A robot's left wheel and gearbox ride on a rocking arm. This part covers the arm and holds it in its bearings. Datum: the pivot axis at the gearbox's inner face; x outward, y forward, z up, in mm.

- Seat: chassis walls at z 0, round x −0.4 to 37, y −89.5 to 17; ahead of y −18 the well is narrower and its outer wall stands at x 20. Bosses for 2.9 mm screws at (−5.8, −27), (25.4, 12), (15, −95).
- Journals, lower halves in the chassis: 28.4 across at x −6 to 0, and 8 across at x 19.7 to 22.7.
- The arm's end, radius 21, stops with its centre at y −54.9, z 4, pushing up with 10 N. A 65 × 15 wheel turns there at x 27.5.
- A 10 N spring at x 14, z 34.5 runs from the arm's horn to an anchor at y −65. The horn sweeps y −2 to −27.
- Upright microswitch, 13.3 × 5.3 × 6.5, at x 5; its plunger leaves at y −20.7, forward. A flag on the horn, x 3.8 to 12.5, presses it at y −20 when the wheel hangs; with the arm up the flag stands above the roof at y −4 to −8. A rib under the deck, at z 40.6, keeps the switch down.
- Deck at z 42. Under it the lid's hinge arm swings at x 3.8 to 14.2, within 24.2 of an axis at y 25, z 40.5.
- 50,000 yearly.

One ABS moulding does five jobs: cover, upper bearing halves, arm stop, spring anchor and switch holder.

The roof is 2 mm thick with its underside at z 25, which is the arm end's centre height plus its radius, so the roof itself is the stop. Over a 20 mm span, 10 N bends a strip 20 mm wide at about 3.8 MPa. Beside it an arch rises over the wheel with 1.8 mm to spare above the axle, 1.6 at the closest point of its curve and 0.6 beside the tyre, and stays under the deck. A slot in the roof lets the horn and spring through.

The anchor is a post with a lip that keeps the spring on. The lip is an undercut, so the roof has a window below it and the mould's core rises through, which saves a slide. A sloping foot takes the spring's pull, and a low rib ahead of it stiffens the roof. The rib falls away toward the horn, because the spring dips when the wheel hangs.

The switch drops into a slotted holder. Three lugs, 2.5 mm thick, take the screws.

The model, in build123d:

```python
"""Left wheel hood.

The origin is the robot's middle at floor level; x points right, y forward and z up.
The brief's datum lies at (-85, 43, 28.5), and its outward x is -x here. The hood is drawn for the right side, then mirrored.
"""

import functools
import math
from build123d import *

WALL = 2
SKIN = 2.5  # deck and lugs
RIB_DRAFT = 0.6
SMALL, LARGE = 2.2, 2.9  # thread-forming screws
CLEAR = {SMALL: 2.5, LARGE: 3.2}
DECK = 73
WHEEL_D = 65
FINE, COARSE = 0.5, 0.8  # gear modules
PINION = 10
FIRST = (50, 12)
SECOND = (52, 16)
OUTPUT = 44
FIRST_AT = FINE * (PINION + FIRST[0]) / 2
SECOND_AT = FIRST_AT + FINE * (FIRST[1] + SECOND[0]) / 2
ARM = SECOND_AT + COARSE * (SECOND[1] + OUTPUT) / 2
CASE_X, PIVOT_Y, PIVOT_Z = 85, 43, 28.5
ARM_RISE = math.degrees(math.asin((WHEEL_D / 2 - PIVOT_Z) / ARM))
AXLE_Y = PIVOT_Y - ARM * math.cos(math.radians(ARM_RISE))
CASE_RIM = 15.5
CASE_ENDS = (15.5, 21)
SLEEVE_D, TRUNNION_D, HORN_T = 28.4, 8, 3
HORN = (10, 34.5)  # behind and above the pivot
WELL_X, WELL_Y = (84.6, 105, 122), (-46.5, 25, 60)
HOOD_UNDER = WHEEL_D / 2 + CASE_ENDS[1]
HOOD_TOP = HOOD_UNDER + WALL
HOOD_SCREWS, HOOD_WEBS = [(79.2, 16), (110.4, 55), (100, -52)], [(2, 0), (-2, 0), (0, 2)]
HORN_X = CASE_X + CASE_RIM - HORN_T / 2
HOOK_Y = -19
HOOK_POST = 3
HOOK_RIB, HOOK_RIB_END = (3, 0.5), -2  # its height at the hook and at its end: it falls away under the spring, which dips when the wheel hangs
HORN_SLOT_END = PIVOT_Y - 1  # clear of the horn: the roof over the axle is the arm's upper stop
DROP_SWITCH_X, FLAG = 90, 20  # the horn's flag presses the switch this far behind the pivot, when the wheel hangs
SWITCH = (13.3, 5.3, 6.5)
SWITCH_FREE = 2.2
SWITCH_PRESSED = 1.5
SWITCH_GAP = SWITCH_FREE - SWITCH_PRESSED


def tan(angle):
    return math.tan(math.radians(angle))


def outline(*points):
    """A polygon; a third number rounds that corner."""
    with BuildSketch() as sketch:
        with BuildLine():
            Polyline(*[p[:2] for p in points], close=True)
        make_face()
        for p in points:
            if len(p) > 2:
                fillet(sketch.vertices().sort_by_distance((*p[:2], 0))[0], p[2])
    return sketch.sketch


def rect(x0, x1, y0, y1, radius=0):
    with BuildSketch() as sketch:
        with Locations(((x0 + x1) / 2, (y0 + y1) / 2)):
            RectangleRounded(x1 - x0, y1 - y0, radius) if radius else Rectangle(x1 - x0, y1 - y0)
    return sketch.sketch


def centred(at, size, radius=0):
    return rect(at[0] - size[0] / 2, at[0] + size[0] / 2, at[1] - size[1] / 2, at[1] + size[1] / 2, radius)


def prism(sketch, z0, z1, angle=0, on=Plane.XY):
    """The sketch at z0 drawn to z1; it narrows on the way by the draft angle."""
    way = 1 if z1 > z0 else -1
    with BuildPart() as feature:
        extrude(Pos(0, 0, z0) * sketch, abs(z1 - z0), dir=(0, 0, way))
        if angle:
            sides = feature.faces().filter_by(lambda face: face.bounding_box().size.Z > 0.01)
            draft(sides, Plane((0, 0, z0), z_dir=(0, 0, way)), angle)
    return feature.part if on is Plane.XY else on * feature.part


def lathe(*points, arc=360):
    """The (radius, height) outline turned about z."""
    with BuildPart() as feature:
        revolve(Plane.XZ * outline(*points), Axis.Z, arc)
    return feature.part


def pegs(points, d, z0, z1, angle=0, on=Plane.XY):
    """Round posts or holes, d across at z0."""
    peg = lathe((0, z0), (d / 2, z0), (d / 2 - abs(z1 - z0) * tan(angle), z1), (0, z1))
    return [on * (Pos(*p[:2]) * peg) for p in points]


def cut(*solids):
    add(list(solids), mode=Mode.SUBTRACT)


def switch_holder(x, face, way, foot, lip):
    """A slot for a microswitch on end, whose plunger points along y (way = 1) or against it; the back is slit for its pins."""
    half, back = SWITCH[1] / 2 + 0.1, face - way * (SWITCH[2] + 0.1)
    walls = rect(x - half - 1.2, x + half + 1.2, *sorted((face + way * 1.3, back - way * 1.2)))
    room = rect(x - half, x + half, *sorted((face + way * 0.1, back))) + centred((x, back), (2.6, 4))
    return prism(walls, lip, foot - math.copysign(0.5, lip - foot), -RIB_DRAFT) - prism(room, foot, lip + math.copysign(1, lip - foot), -RIB_DRAFT)


ALONG_X = Plane.YZ  # sketches in (y, z), drawn along +x
DROP_SWITCH_Y = PIVOT_Y - FLAG - SWITCH_GAP


def saddles():
    """The two bearings of a wheel arm, half in the chassis and half in the hood."""
    at = [(PIVOT_Y, PIVOT_Z)]
    return pegs(at, SLEEVE_D + 0.3, WELL_X[0] - 4, WELL_X[0] + 1, on=ALONG_X) + pegs(at, TRUNNION_D + 0.3, WELL_X[1] - 1, WELL_X[1] + 4, on=ALONG_X)


def hood_body(inset):
    """The hood's outside, or with inset its room: a long roof over the gears and an arch over the wheel."""
    grow, top = WALL - inset, HOOD_TOP - inset
    (x0, x1, x2), (y0, y1, y2) = WELL_X, WELL_Y
    with BuildSketch() as arch:
        with BuildLine():
            bow = ThreePointArc((y0 - 0.8 - grow, PIVOT_Z), (AXLE_Y, WHEEL_D + 1.8 + grow), (y1 + 0.8 + grow, PIVOT_Z))
            Line(bow @ 1, bow @ 0)
        make_face()
    roof = outline((y0 - 5, PIVOT_Z), (y0 - 5, top), (38 - inset / 3, top), (52 - inset / 2, 46.3 - inset), (y2 + 5, 37.3 - 1.2 * inset), (y2 + 5, PIVOT_Z))
    with BuildPart() as body:
        add(prism(rect(x0 - grow, x1 + grow, y0 - grow, y2 + grow, 2 + grow), PIVOT_Z, top + 1, RIB_DRAFT) & prism(roof, x0 - 3, x1 + 3, on=ALONG_X))
        add(prism(rect(x1 - 1 - grow, x2 + grow, y0 - grow, y1 + grow, 2 + grow), PIVOT_Z, DECK, RIB_DRAFT) & prism(arch.sketch, x1 - 4, x2 + 3, on=ALONG_X))
    return body.part


@functools.cache
def hood_room():
    """With the two saddles and the window under the spring's hook."""
    window = prism(rect(HORN_X - 1.8, HORN_X + 1.8, HOOK_Y - 5, HOOK_Y - 2.9), PIVOT_Z + HORN[1] + 1, HOOD_UNDER - 1, -RIB_DRAFT)
    return [hood_body(WALL), *saddles(), window]


def make_hood_right():
    with BuildPart() as hood:
        add(hood_body(0))
        add([prism(centred((x + dx / 2, y + dy / 2), (7 + abs(dx), 7 + abs(dy)), 1.5), PIVOT_Z, PIVOT_Z + SKIN) for (x, y), (dx, dy) in zip(HOOD_SCREWS, HOOD_WEBS)])
        way = rect(DROP_SWITCH_X - 1.8, HORN_X, DROP_SWITCH_Y - 0.2, DROP_SWITCH_Y + 3)  # of the flag
        add(switch_holder(DROP_SWITCH_X, DROP_SWITCH_Y, 1, HOOD_TOP, HOOD_TOP + 10) - prism(way, HOOD_TOP + 1, DECK, -RIB_DRAFT))
        top = PIVOT_Z + HORN[1] + 3
        hook = outline((HOOK_Y + 5, HOOD_TOP - 0.5), (HOOK_Y, top - 4.5), (HOOK_Y - 0.3, top), (HOOK_Y - 4.7, top), (HOOK_Y - 4.8, top - 2), (HOOK_Y - HOOK_POST, top - 2), (HOOK_Y - HOOK_POST, HOOD_TOP - 0.5))
        add(prism(hook, HORN_X - 3, HORN_X + 3, on=ALONG_X) & prism(centred((HORN_X, HOOK_Y), (3, 14)), HOOD_TOP - 1, top + 1, RIB_DRAFT))
        rib = outline((HOOK_Y, HOOD_TOP - 0.5), (HOOK_RIB_END, HOOD_TOP - 0.5), (HOOK_RIB_END, HOOD_TOP + HOOK_RIB[1]), (HOOK_Y, HOOD_TOP + HOOK_RIB[0]))
        add(prism(rib, HORN_X - 3, HORN_X + 3, on=ALONG_X) & prism(rect(HORN_X - 0.9, HORN_X + 0.9, HOOK_Y, HOOK_RIB_END), HOOD_TOP - 0.5, top, RIB_DRAFT))  # stiffens the roof under the hook
        cut(*hood_room(), *pegs(HOOD_SCREWS, CLEAR[LARGE], PIVOT_Z, PIVOT_Z + SKIN))
        slot = rect(HORN_X - 3.2, HORN_X + 3.2, 0, HORN_SLOT_END) + rect(DROP_SWITCH_X - 1.8, HORN_X, PIVOT_Y - 9.5, HORN_SLOT_END)
        cut(prism(slot, HOOD_UNDER - 4, HOOD_TOP + 0.1))  # for the horn, its spring and its flag
    return hood.part


with BuildPart() as hood:
    add(make_hood_right())
    mirror(about=Plane.YZ, mode=Mode.REPLACE)

result = hood.part
```
